- Centre piece of a universal joint; it holds two axes at right angles, crossing in one point. That point is the datum.
- Along Y: a 4.95 mm pin, carried by an aluminium fork with a 13.1 mm gap.
- Along X: a 3 mm steel dowel, which also passes through the pin. It must stay put in this part, while an aluminium yoke with a 13.1 mm gap turns on its ends.
- The throats of fork and yoke lie 12 mm from the datum, on opposite sides.
- Swing: -5 to 45 degrees about Y, 50 degrees each way about X.
- Load: 110 N along the strut at motor stall, more in a landing.
- No lubrication. 24 a year.

This is a small block with two accurate crossing holes, so I mill it square and then drill and ream it both ways. Brass reams cleanly and rubs dry against the aluminium arms.

It is 13 mm square, which leaves 0.05 mm at each arm and keeps the joint from rattling sideways. The height is 9 mm: 2 mm of brass stays above and below the 5 mm bore. Its corners then swing at √(6.5² + 4.5²) = 7.9 mm, well inside the 12 mm throats.

The dowel's bore is 2.98 mm, a light press fit that holds it with no other fastener. At 110 N the pressure in the pin's bore is about 110/(5 × 13) = 1.7 MPa. The edges of the top and bottom faces are chamfered by 0.5 mm, and the mouths at +X and +Y, where dowel and pin go in, by 0.3 mm. The bores' other two mouths are drawn sharp and are only deburred, so that no burr fills the 0.05 mm at the arms.

The part in FreeCAD (millimetres):

```python
"""Cross block."""

import FreeCAD as App
import Part
from FreeCAD import Vector

EDGE_BREAK, SMALL_BREAK = 0.5, 0.3
BLOCK_W, BLOCK_H = 13, 9
CROSS_PIN_D = 5
DOWEL_D = 3
DOWEL_GRIP = 0.02
X = Vector(1, 0, 0)
Y = Vector(0, 1, 0)


def make_cross_block():
    block = Part.makeBox(
        BLOCK_W, BLOCK_W, BLOCK_H, Vector(-BLOCK_W / 2, -BLOCK_W / 2, -BLOCK_H / 2)
    )
    block = block.makeChamfer(
        EDGE_BREAK, [e for e in block.Edges if e.BoundBox.ZLength < BLOCK_H / 2]
    )
    for d, side in ((CROSS_PIN_D, Y), (DOWEL_D - DOWEL_GRIP, X)):
        start = side * (BLOCK_W / 2)
        inward = side * -1
        hole = Part.makeCylinder(d / 2, BLOCK_W, start, inward)
        countersink = Part.makeCone(
            d / 2 + SMALL_BREAK, d / 2, SMALL_BREAK, start, inward
        )
        block = block.cut(hole).cut(countersink)
    return block.removeSplitter()


result = make_cross_block()
Part.show(result)
```
